A cable carrier comes down onto the top of a moving mast and has to be held there. We build 40 a year.

Datum is the carrier's centre line where it meets the mast's flat, 10 mm thick cap. The carrier's end clip is 60 mm wide and 24 thick, and its lower end hangs 5 mm above the cap. Two M4 threads run through its thickness, 24 mm either side of the centre and 20 mm up. Straight below the clip, the cables go down through an opening 34 by 18 mm, which must stay free.

Behind the clip the cap is flat for 49 mm, but for one of the M5 screws that hold it down. That one is sunk below the surface in a 9.5 mm counterbore, 36 mm behind the clip's back face and 24.5 mm to the right of the centre line. Sideways the cap ends 30.5 mm to the right of the centre line and 58.5 mm to the left. The carrier pulls or pushes with about 10 N in any direction as the mast moves. Damp, warm air.

Ten newtons need very little metal, so this is an angle folded from 3 mm 5052-H32, which takes the bend at an inside radius of 3 mm without cracking.

The upright leg stands against the clip's back face, and the other leg runs backward, away from the cable opening. The cables therefore drop straight from the carrier into the mast. The upright leg is 32 mm high, which leaves 9.75 mm of sheet above the two 4.5 mm holes for the clip.

The lower leg is 36 mm long. Its two 5.5 mm holes lie 24 mm from the clip's face, far enough from the bend for an M5 head and its key. They are 20 mm apart. The leg's end half covers the cap's sunk screw, so the foot has to come off before the cap does.

At 60 mm it is as wide as the clip and stays just inside the cap's right edge. It is cut flat by laser, bent once, tumbled and anodised.

CAD program (CadQuery, mm):

```python
"""Chain foot. The origin lies on the cap, under the middle of the clip's back face: 12 behind the carrier's centre line. +y runs backward."""

import cadquery as cq

CLEAR = {3: 3.4, 4: 4.5, 5: 5.5, 6: 6.6, 8: 9}
CHAIN_W = 56
CHAIN_END = 30
CHAIN_SCREWS = 48
BRACKET_T = 3
CHAIN_FOOT, CHAIN_FOOT_SCREWS = 36, [(x, 24) for x in (-10, 10)]

FOOT_CHAIN_Z = 5 + CHAIN_END / 2


def make_chain_foot():
    """A sheet bent at a radius of one thickness."""
    top = FOOT_CHAIN_Z + 12
    foot = (
        cq.Workplane("YZ")
        .polyline([
            (0, 0),
            (CHAIN_FOOT, 0),
            (CHAIN_FOOT, BRACKET_T),
            (BRACKET_T, BRACKET_T),
            (BRACKET_T, top),
            (0, top),
        ])
        .close()
        .extrude(CHAIN_W / 2 + 2, both=True)
        .edges(cq.selectors.NearestToPointSelector((0, 0, 0)))
        .fillet(2 * BRACKET_T)
        .edges(cq.selectors.NearestToPointSelector((0, BRACKET_T, BRACKET_T)))
        .fillet(BRACKET_T)
    )
    foot_holes = (
        cq.Workplane("XY")
        .pushPoints(CHAIN_FOOT_SCREWS)
        .circle(CLEAR[5] / 2)
        .extrude(BRACKET_T)
    )
    chain_holes = (
        cq.Workplane("XZ")
        .pushPoints([(side * CHAIN_SCREWS / 2, FOOT_CHAIN_Z) for side in (-1, 1)])
        .circle(CLEAR[4] / 2)
        .extrude(-BRACKET_T)
    )
    return foot.cut(foot_holes).cut(chain_holes)


result = make_chain_foot()
```
